Users of an industrial arm lead their own air hose or cable up from its turntable. It needs a holder there, clear of the deck.

- Seat: a machined iron pad on the deck, 45 mm fore and aft by 71 mm across. The iron is 20 mm thick, over a grease room that must not be pierced.
- Hose: up to 20 mm in diameter, running fore and aft, 150 to 190 mm above the pad.
- Load: 300 N along the hose if it snags.
- The holder turns with the arm, in a wet and dusty hall, and shakes at every stop.
- One per arm, 150 arms a year.

One strip bent into an L does the job: a foot on the pad and an upright with a hole. Laser cutting and a single bend need no tooling, and S235 bends and paints well.

A snagged hose bends the upright the weak way. At the foot that is 300 N × 172 mm = 52 N m. A strip 64 mm wide and 8 mm thick has a modulus of 683 mm³, so the stress is 76 MPa. The bend has a 12 mm inner radius, one and a half times the thickness.

The hole is 24 mm across, 172 mm above the pad, which leaves room round a 20 mm hose. A hose or cable that shakes against square edges can chafe through, so both edges are rounded to a 2 mm radius with a standard cutter, before the strip is bent and painted. The head of the upright also runs out 42 mm to one side. Two M8 screws, 36 mm apart, hold the foot. With 8 mm of foot under their heads, 20 mm screws reach 12 mm into the iron and stay out of the grease room.

The part in OpenSCAD (millimetres):

```openscad
// Hose bracket.

$fn = 96;

LEAD_IN = 0.5;
CLEARANCE = 9;  // M8

HOSE_SCREWS = [[0, -18], [0, 18]];
HOSE_THICK = 8;
HOSE_RADIUS = 12;
HOSE_BACK = -38;
HOSE_TOE = 18;
HOSE_HALF = 32;
HOSE_FLAG = [-74, 155, 195];  // its reach, bottom and top
HOSE_HOLE = [-4, 172, 24];    // the hole's place and size
HOSE_EDGE = 2;  // radius of the hole's two edges, which a hose or cable shakes against

bend = HOSE_RADIUS + HOSE_THICK;

// Points of an arc about (x, y), from one angle to another.
function arc(x, y, r, from, to, steps = $fn / 4) =
    [for (i = [0:steps]) let (a = from + (to - from) * i / steps) [x + r * cos(a), y + r * sin(a)]];

// The foot and its bend (x, z).
module foot() {
    polygon(concat(
        [[HOSE_TOE, 0], [HOSE_TOE, HOSE_THICK]],
        arc(HOSE_BACK + bend, bend, HOSE_RADIUS, 270, 180),
        [[HOSE_BACK + HOSE_THICK, 30], [HOSE_BACK, 30]],
        arc(HOSE_BACK + bend, bend, bend, 180, 270)
    ));
}

// The upright's outline (y, z).
module hose_flag(bottom) {
    reach = HOSE_FLAG[0];
    low = HOSE_FLAG[1];
    top = HOSE_FLAG[2];
    polygon(concat(
        [[HOSE_HALF, bottom]],
        arc(HOSE_HALF - 8, top - 8, 8, 0, 90),
        arc(reach + 6, top - 6, 6, 90, 180),
        arc(reach + 6, low + 6, 6, 180, 270),
        arc(-HOSE_HALF - 8, low - 8, 8, 90, 0),
        [[-HOSE_HALF, bottom]]
    ));
}

// The hose's hole, widening to a rounded edge at both faces.
module hose_hole() {
    r = HOSE_HOLE[2] / 2;
    wide = r + HOSE_EDGE;
    rotate_extrude()
        polygon(concat(
            [[0, -LEAD_IN], [wide, -LEAD_IN]],
            arc(wide, HOSE_EDGE, HOSE_EDGE, 270, 180),
            arc(wide, HOSE_THICK - HOSE_EDGE, HOSE_EDGE, 180, 90),
            [[wide, HOSE_THICK + LEAD_IN], [0, HOSE_THICK + LEAD_IN]]
        ));
}

difference() {
    union() {
        translate([0, HOSE_HALF, 0])
            rotate([90, 0, 0])
                linear_extrude(2 * HOSE_HALF)
                    foot();
        translate([HOSE_BACK, 0, 0])
            rotate([90, 0, 90])
                linear_extrude(HOSE_THICK)
                    hose_flag(20);
    }

    // screws
    for (spot = HOSE_SCREWS)
        translate([spot[0], spot[1], -LEAD_IN])
            cylinder(d = CLEARANCE, h = HOSE_THICK + 2 * LEAD_IN);

    // hose
    translate([HOSE_BACK, HOSE_HOLE[0], HOSE_HOLE[1]])
        rotate([0, 90, 0])
            hose_hole();
}
```
